Background: a welding lead 18 mm thick and a wire conduit 12 mm thick hang behind a robot and slide to and fro as it moves. The guide keeps them together beside the wire spool.

Requirements:
- It is carried by an upright steel plate, 6 mm thick and 40 mm high, whose lower edge is level. Lead and conduit pass square to the plate, just under that edge.
- Below the edge, leave a clear opening at least 60 mm wide and 40 mm high, so that the two can slide and cross.
- Nothing that they touch may cut or wedge them.
- If someone pulls on the lead, the guide must bear 200 N at its lowest point, downward or along the lead, without bending for good.
- It works in spatter and grinding dust.
- One per robot, 800 robots a year.

Lead and conduit rub on this part all day, so I want no edges at all. Round bar gives that as it comes, where a ring cut from plate would need its edges rounded. I bend 10 mm S235 bar into a rectangular loop, 80 × 60 mm on its centre line, with its two ends 12 mm apart in the middle of the top side. The top side lies against the plate, and mild steel welds to it easily.

The loop is 70 × 50 mm inside. With its top bar just above the plate's edge, 48 mm of height stay clear. The corners have a 16 mm bend radius, 11 mm on the inside, so the lead with its 9 mm radius can lie in a corner without wedging.

Left plain, the top of the opening would still have edges. The plate's cut edge hangs 2 mm below the top bar, so lead and conduit rub on it when they rise, and where they slant they can also reach the rims of the bar's two sawn ends. I round these rims to 2 mm. I ask the plate's designer to round the plate's lower edge to 3 mm on both faces across the loop's width, which makes it a half round.

A pull of 200 N along the lead bends the two sides over 60 mm: 200 × 60 / (2 × 98) = 61 MPa, or 122 MPa if the lead lies in a corner and one side takes it all. Downward, the lower bar sees at most 200 × 80 / 4 / 98 = 41 MPa. All of these are well below the steel's 235 MPa.

The part in FreeCAD (millimetres):

```python
"""Hose guide.

The origin is the loop's middle. y is up, and z runs along the lead, away from the plate, whose lower edge is at y = 23.
"""

import FreeCAD as App
import Part
from FreeCAD import Vector

GUIDE_W = 80
GUIDE_H = 60
GUIDE_ROD_D = 10
GUIDE_BEND_R = 16
GUIDE_GAP = 12
GUIDE_END_R = 2  # lead and conduit can reach the rims of the sawn ends


def fillet_polyline(points, radius):
    edges = []
    start = points[0]
    for before, corner, after in zip(points, points[1:], points[2:]):
        p = corner + (before - corner).normalize() * radius
        q = corner + (after - corner).normalize() * radius
        centre = p + q - corner  # the corners are square
        middle = centre + (corner - centre).normalize() * radius
        edges.append(Part.LineSegment(start, p).toShape())
        edges.append(Part.Arc(p, middle, q).toShape())
        start = q
    edges.append(Part.LineSegment(start, points[-1]).toShape())
    return Part.Wire(edges)


def strand(path, start, direction, diameter):
    profile = Part.Wire([Part.makeCircle(diameter / 2, start, direction)])
    return path.makePipeShell([profile], True, False)


a, b = GUIDE_W / 2, GUIDE_H / 2
points = [
    Vector(GUIDE_GAP / 2, b, 0),
    Vector(a, b, 0),
    Vector(a, -b, 0),
    Vector(-a, -b, 0),
    Vector(-a, b, 0),
    Vector(-GUIDE_GAP / 2, b, 0),
]
path = fillet_polyline(points, GUIDE_BEND_R)
guide = strand(path, points[0], Vector(1, 0, 0), GUIDE_ROD_D)

# rims of the two ends at the gap
rims = [
    e for e in guide.Edges
    if e.CenterOfMass.y > 0 and abs(e.CenterOfMass.x) < GUIDE_GAP / 2 + 0.01
]
guide = guide.makeFillet(GUIDE_END_R, rims)

result = guide
Part.show(result)
```
